Design the lower half of the figure's hollow head: Ø350 at the floor, sides leaning in toward Ø324 at 86 mm high, top edge rounded 32 mm.

From the centre of the underside:
- A carrier plate rests at height 10 and takes six M4 on radius 142, from 30° off the front, every 60°.
- The neck's Ø60 end comes up through the floor, 35 mm behind centre.
- A glossy window, 3.15 mm thick, lies flush round the front. Its lower edge climbs from 38 mm in front to 76 mm at 42 mm ahead of centre; its upper edge starts at 56 mm.
- The upper half meets yours at 76 mm behind that. Its four screw posts end at height 50, on radius 138, at ±65° and ±140°, and are screwed from below.
- A bumper strip, 2.4 mm thick and 11 mm high, stands 1 mm proud in front. It runs on under the floor, flush with the underside, to 121 mm ahead of centre.

Visitors push the window with 400 N. Four a year.

Four a year pay for no mould, so the pan is sintered in PA12 with 3 mm walls, and painted.

The window can't bear 400 N by itself. A 3 mm wall runs on behind it, so it can be glued over its whole face, in a rebate that leaves it flush. Six gussets brace this wall on the floor, and two webs tie its ends to the front screw wells. The corners behind the window's tips remain the most stressed spots and need a test.

The six bosses for the carrier plate merge with the outer wall, so the load skips the thin floor. Eight ribs stiffen that floor out from the Ø60.6 neck opening.

The cover's screws sit in Ø9 wells, with 3 mm under each post. Behind the bumper's 1.5 mm recess the wall and floor are thickened inward, so 3 mm remains, except at the two front bosses for the carrier plate. Insert holes 8.5 mm deep from height 10, like those of the other four, would end level with the recess in the floor and break into it. These two are therefore 6 mm deep, for M4 inserts 5 mm long; that leaves 2.5 mm. Their screws must end less than 6 mm below the carrier plate.

The model, in build123d:

```python
"""Head pan."""

import functools
import math
from build123d import *

UP = (Align.CENTER, Align.CENTER, Align.MIN)
DOWN = (Align.CENTER, Align.CENTER, Align.MAX)
CUT = Mode.SUBTRACT
FAR = 500  # reach of cutting bodies
WALL = 3
SEAM = 0.5
GAP = 0.3  # play of printed pieces, on each side
CLEAR = {3: 3.4, 4: 4.5, 5: 5.5, 6: 6.6}  # clearance holes
INSERT_HOLE = 5
INSERT_LONG = 8
FRONT_INSERT_DEEP = 6  # the two holes above the bumper's recess, for inserts 5 long
WELL, WELL_BOSS = 9, 14  # wells for M4 heads
HEAD_AHEAD = 35
INLAY = 1.5  # depth of the recesses for dark fittings
LAP_T = 2
HUB_HEAD = 60
HEAD_R, HEAD_TOP_R, HEAD_H, HEAD_EDGE, HEAD_HEEL = 175, 162, 86, 32, 4
HEAD_PLATE_Z = 10
HEAD_PLATE_R, HEAD_PLATE_ANGLES = 142, range(30, 360, 60)
BAND_TIP = (-42, 76)
BAND_LOW = [(-200, 36), (-125, 41), (-76, 47), (-58, 56), BAND_TIP]  # side view of the window's lower edge
BACKING_T, BACKING_END = 3, -34  # the pan's wall runs on behind the whole band, and laps the cover's rim
BACKING = [(-200, 24), (-76, 36), (BACKING_END, 50), (BACKING_END, BAND_TIP[1]), (-66, BAND_TIP[1]), (-80, 70), (-125, 64), (-200, 59)]  # side view
GUSSETS, GUSSET_FOOT, GUSSET_TOP = (-48, -20, -7, 7, 20, 48), 128, (152, 56)  # they brace that wall on the floor: degrees from the front, radius, radius and height
WEB_TOP = 72  # of the webs that brace the band's tips
BUMPER = [(-200, -1), (-120, -1), (-134, 11), (-200, 11)]
HEAD_SCREWS = (-140, -65, 65, 140)
HEAD_SCREW_R = 138
HEAD_JOINT_Z = 50
HEAD_RIB = 126


def profile(*points, plane=Plane.XZ):
    """A closed outline; a third number is the radius of an arc that ends at that point (negative: it turns left)."""
    with BuildSketch(plane) as outline:
        with BuildLine():
            for a, b in zip(points, points[1:] + points[:1]):
                RadiusArc(a[:2], b[:2], b[2]) if len(b) > 2 else Line(a[:2], b[:2])
        make_face()
    return outline.sketch


def around(radius, angles, z=0):
    """Places on a circle, by degrees from the front."""
    return [(radius * math.sin(math.radians(a)), -radius * math.cos(math.radians(a)), z) for a in angles]


def posts(places, d, high):
    with Locations(*places):
        Cylinder(d / 2, abs(high), align=UP if high > 0 else DOWN)


def bores(places, d, deep):
    """Holes up (+) or down (-) from each place."""
    with Locations(*places):
        Cylinder(d / 2, abs(deep), align=UP if deep > 0 else DOWN, mode=CUT)


Y = Vector(0, 1, 0)
DIAGONALS, SQUARE = (-135, -45, 45, 135), (-90, 0, 90, 180)
HEAD_PLATE_TIPS = [Vector(p) - HEAD_AHEAD * Y for p in around(HEAD_PLATE_R, HEAD_PLATE_ANGLES)]  # from the neck's axis


@functools.cache
def head_body(inset):
    with BuildPart() as body:
        with BuildSketch(Plane.XZ.rotated((0, 0, 90))) as section:
            Polygon((0, inset), (HEAD_R - inset, inset), (HEAD_TOP_R - inset, HEAD_H - inset), (0, HEAD_H - inset), align=None)
            rim = section.vertices().sort_by(Axis.X)
            fillet(rim[-2], HEAD_EDGE - inset)
            fillet(section.vertices().sort_by(Axis.X)[-1], HEAD_HEEL - inset / 2)
        revolve(axis=Axis.Z)
    return body.part


def across(points, lift=0):
    """What a side view's outline cuts out, from ear to ear."""
    with BuildPart() as slab:
        extrude(profile(*[(y, z + lift) for y, z in points], plane=Plane.YZ), amount=FAR, both=True)
    return slab.part


def under(edge, lift):
    return across([*edge, (200, BAND_TIP[1]), (200, -FAR), (-200, -FAR)], lift)


NECK_IN_HEAD = Pos(0, HEAD_AHEAD, HEAD_PLATE_Z)
PLATE_SCREW_PLACES = [NECK_IN_HEAD * Pos(tip) for tip in HEAD_PLATE_TIPS]


def band_backing():
    """The wall behind the band, its gussets, and the webs that tie it to the front screw wells."""
    well, foot = HEAD_SCREW_R + WELL_BOSS / 2 - 1, HEAD_JOINT_Z - 1
    with BuildPart() as braces:
        for angle in GUSSETS:
            gusset = profile((GUSSET_FOOT, 0), (HEAD_R, 0), (HEAD_R, GUSSET_TOP[1]), GUSSET_TOP, plane=Plane.XZ.rotated((0, 0, angle - 90)))
            extrude(gusset, amount=WALL / 2, both=True)
        for angle in HEAD_SCREWS[1:3]:
            web = profile((HEAD_SCREW_R, 0), (HEAD_R, 0), (HEAD_R, WEB_TOP), (well + WALL, WEB_TOP), (well, foot), (HEAD_SCREW_R, foot), plane=Plane.XZ.rotated((0, 0, angle - 90)))
            extrude(web, amount=WALL / 2, both=True)
        add(head_body(WALL - 1), mode=Mode.INTERSECT)
    with BuildPart() as backing:
        add(head_body(WALL - 1) - head_body(WALL + GAP + BACKING_T))
        add(across(BACKING), mode=Mode.INTERSECT)
        add(braces.part)
    return backing.part


with BuildPart() as pads:  # bosses under the head plate's arms, tied to the wall
    for angle in HEAD_PLATE_ANGLES:
        with BuildSketch(Plane.XY.rotated((0, 0, angle - 90))):
            with Locations((HEAD_R, 0)):
                SlotCenterToCenter(2 * (HEAD_R - HEAD_PLATE_R), WELL_BOSS)
    extrude(amount=HEAD_PLATE_Z)
    add(head_body(WALL - 1), mode=Mode.INTERSECT)
with BuildPart() as pan:
    add(head_body(0) - head_body(WALL))
    add(under(BAND_LOW, 0), mode=Mode.INTERSECT)
    add(band_backing())
    add(head_body(-1) - head_body(WALL + GAP) - under(BAND_LOW, 0), mode=CUT)  # the band's rebate
    add((head_body(0) - head_body(WALL + INLAY)) & across([(y + WALL * (y > -200), z + WALL * (z > 0)) for y, z in BUMPER]))  # backing of the bumper's rebate
    with Locations((0, HEAD_AHEAD, WALL - 1)):  # ribs out from the neck
        for angle in DIAGONALS + SQUARE:
            with Locations(Rot(0, 0, angle)):
                Box(LAP_T, HEAD_RIB + HEAD_AHEAD / 2 * math.cos(math.radians(angle)), 2 * WALL, align=(Align.CENTER, Align.MAX, Align.MIN))
    posts([NECK_IN_HEAD * Pos(0, 0, -1)], HUB_HEAD + 2 * WALL, 2 - HEAD_PLATE_Z)
    bores([NECK_IN_HEAD], HUB_HEAD + 2 * GAP, -FAR)
    add(pads.part)
    bores(PLATE_SCREW_PLACES[1:-1], INSERT_HOLE, -INSERT_LONG - SEAM)
    bores([PLATE_SCREW_PLACES[0], PLATE_SCREW_PLACES[-1]], INSERT_HOLE, -FRONT_INSERT_DEEP)  # the front two
    posts(around(HEAD_SCREW_R, HEAD_SCREWS, 1), WELL_BOSS, HEAD_JOINT_Z - 1)
    bores(around(HEAD_SCREW_R, HEAD_SCREWS, HEAD_JOINT_Z), CLEAR[4], -WALL)
    bores(around(HEAD_SCREW_R, HEAD_SCREWS), WELL, HEAD_JOINT_Z - WALL)
    add(across(BUMPER, GAP / 2) - head_body(INLAY), mode=CUT)

result = pan.part
```
